This piece wraps the nose of a 275 g toy car and takes the first knock when it meets a wall or falls 900 mm on its front. From the ground point on the centreline 29 mm ahead of the rear axle (x across, y forward), the nose behind it is bowed from y 54.7 mm in the middle to 51.5 at x ±39.4, and rises to z 37. A grille 32 mm wide stands out to y 57.1, up to z 28, and must stay in view. At (±28, 46) the body's screw bosses end at z 27 and the floor's towers at z 25.2, with a 2.6 mm screw through each pair. In front of each boss the nose's wall has a notch, 7.4 mm wide at its top at z 27.1 and open to the lower edge. Under the nose and the grille, the edge of the floor (the chassis) follows their outline from z 3 to 4.8, with the stub of its moulding gate in the middle. The part may reach forward to y 74, and 100,000 are needed a year.

The 1.8 mm gap between boss and tower is free fastening. Two lugs, 7 mm wide and about 1.8 mm thick, reach back into it, and the screws that close the car clamp them. The bumper needs no screws of its own.

It is moulded in ABS for toughness. A 1.8 mm panel follows the nose at a gap of 0.1 mm and rises to z 35.5. Below it a hollow bar with a 1.6 mm wall reaches y 60, which is 2.9 mm ahead of the grille, so the bar strikes first. There is 1.3 mm of air behind its front wall, while its top and bottom walls end about 0.1 mm from the grille and from the floor's edge below it, and brace it in a hard knock.

The panel is cut out round the grille, which shows above the bar. Two shallow bulges suggest headlamps.

All walls open backward, so the mould opens along the car. Only the screw holes in the lugs lie across that direction, and one slide from below forms both.

CAD program (build123d, mm):

```python
"""Bumper."""

import math
from build123d import *

THIN = 1.6  # the bar's wall
DRAFT = 1
PIN_DRAFT = 0.6
CLEAR = 2.9
FLOOR_Z = 3
RIM_Z = 4.8
NOSE_Y = 54.7
NOSE_CORNER = (39.4, 51.5)
NOSE_ROOT = (40.2, 42)
GRILLE_Y, GRILLE_HALF, GRILLE_Z = 57.1, 16, 28
SILL_X = 44.4
NOSE_SCREWS, NOSE_BOSS_Z = [(x, 46) for x in (-28, 28)], 27
PANEL_Z, PANEL_T, WING_Y = 35.5, 1.8, 47.8
BAR_Y, BAR_CORNER, BAR_ROOT, BAR_R, BAR_Z, BAR_EDGE_R = 60, (40.2, 56.3), (42.6, 46), 7, 17, 2
LAMP_X, LAMP_Y, LAMP_Z, LAMP_R = 30, 55.3, 25, 11
LUG_W, LUG_T = 7, 1.8
BASE = (Align.CENTER, Align.CENTER, Align.MIN)


def lean(height, angle=DRAFT):
    """How far a wall of that height moves over at that angle."""
    return abs(height) * math.tan(math.radians(angle))


def pull(plan, z0, z1, grow=0, draft=DRAFT, mode=Mode.ADD):
    """Extrudes the sketch plan(grow) from z0 to z1, with its walls leaning in by the draft."""
    loft([Pos(0, 0, z0) * plan(grow), Pos(0, 0, z1) * plan(grow - lean(z1 - z0, draft))], ruled=True, mode=mode)


def post(d, z0, z1, draft=PIN_DRAFT, mode=Mode.ADD):
    """A round boss at each current location: d across at z0, widening by the draft toward z1."""
    radii = [d / 2, d / 2 + lean(z1 - z0, draft)][:: 1 if z1 > z0 else -1]
    with Locations((0, 0, min(z0, z1))):
        if draft:
            Cone(*radii, abs(z1 - z0), align=BASE, mode=mode)
        else:
            Cylinder(d / 2, abs(z1 - z0), align=BASE, mode=mode)


def bore(d, z0, z1, draft=0):
    """A hole at each current location: d across at its mouth z0, narrowing by the draft toward z1."""
    post(d, z0, z1, -draft, Mode.SUBTRACT)


def bowed(front, corner, root, r=0):
    """The plan of a front that is bowed from corner to corner, with straight sides that run back to the root."""

    def plan(grow):
        (cx, cy), (rx, ry) = (corner[0] + grow, corner[1] + grow), (root[0] + grow, root[1])
        with BuildSketch() as sketch:
            with BuildLine():
                ThreePointArc((cx, cy), (0, front + grow), (-cx, cy))
                Polyline((-cx, cy), (-rx, ry), (rx, ry), (cx, cy))
            make_face()
            if r:
                fillet(sketch.vertices().group_by(Axis.Y)[-1], max(r + grow, 0.3))
        return sketch.sketch

    return plan


def top_edges(part):
    return part.faces().sort_by(Axis.Z)[-1].outer_wire().edges()


nose_plan = bowed(NOSE_Y, NOSE_CORNER, NOSE_ROOT, 1)
grille_plan = bowed(GRILLE_Y, (GRILLE_HALF, GRILLE_Y - 0.4), (GRILLE_HALF + 2, GRILLE_Y - 8))
gate_relief = bowed(GRILLE_Y + 0.9, (4.5, GRILLE_Y + 0.8), (6, GRILLE_Y - 1))  # in the bumper, for the stub of the chassis's gate
bar_plan = bowed(BAR_Y, BAR_CORNER, BAR_ROOT, BAR_R)


def bar_band(inset):
    """The side view of the bumper bar, whose top and underside close in toward the front."""
    reach = BAR_Y + 2 - NOSE_ROOT[1]
    with BuildSketch(Plane.YZ) as band:
        Polygon((NOSE_ROOT[1], FLOOR_Z + inset), (BAR_Y + 2, FLOOR_Z + inset + lean(reach)), (BAR_Y + 2, BAR_Z - inset - lean(reach, 4)), (NOSE_ROOT[1], BAR_Z - inset), align=None)
    return band.sketch


def bumper_bar(inset=0):
    with BuildPart() as bar:
        extrude(bar_plan(-inset), amount=PANEL_Z)
        extrude(bar_band(inset), amount=SILL_X, both=True, mode=Mode.INTERSECT)
        if not inset:
            fillet([e for e in top_edges(bar) if e.center().Y > BAR_ROOT[1] + 1], BAR_EDGE_R)
    return bar.part


with BuildPart() as bumper:
    pull(nose_plan, FLOOR_Z + 1, PANEL_Z, 0.1 + PANEL_T)
    fillet([e for e in top_edges(bumper) if e.center().Y > NOSE_ROOT[1] + 1], 0.6)
    add(bumper_bar())
    with Locations(*[(side * LAMP_X, LAMP_Y - LAMP_R, LAMP_Z) for side in (1, -1)]):
        Sphere(LAMP_R)
    pull(nose_plan, FLOOR_Z - 1, PANEL_Z + 4, 0.1 + lean(RIM_Z - FLOOR_Z + 1), mode=Mode.SUBTRACT)
    add(bumper_bar(THIN), mode=Mode.SUBTRACT)
    pull(grille_plan, FLOOR_Z - 1, GRILLE_Z + 0.1, 0.1 + lean(RIM_Z - FLOOR_Z + 1), mode=Mode.SUBTRACT)
    pull(gate_relief, FLOOR_Z - 1, RIM_Z + 1, 0, 0, Mode.SUBTRACT)
    split(bisect_by=Plane.XZ.offset(-WING_Y), keep=Keep.BOTTOM)
    # Lugs that the two front screws of the chassis pass through
    for x, y in NOSE_SCREWS:
        with BuildSketch(Plane.XZ.offset(-(NOSE_Y - 1.2))):
            with Locations((x, NOSE_BOSS_Z - LUG_T / 2)):
                Rectangle(LUG_W, LUG_T + 0.12)
        extrude(amount=NOSE_Y - 1.2 - y + 3.2, taper=PIN_DRAFT)
    with Locations(*NOSE_SCREWS):
        bore(CLEAR, NOSE_BOSS_Z + 1, NOSE_BOSS_Z - LUG_T - 1)

result = bumper.part
```
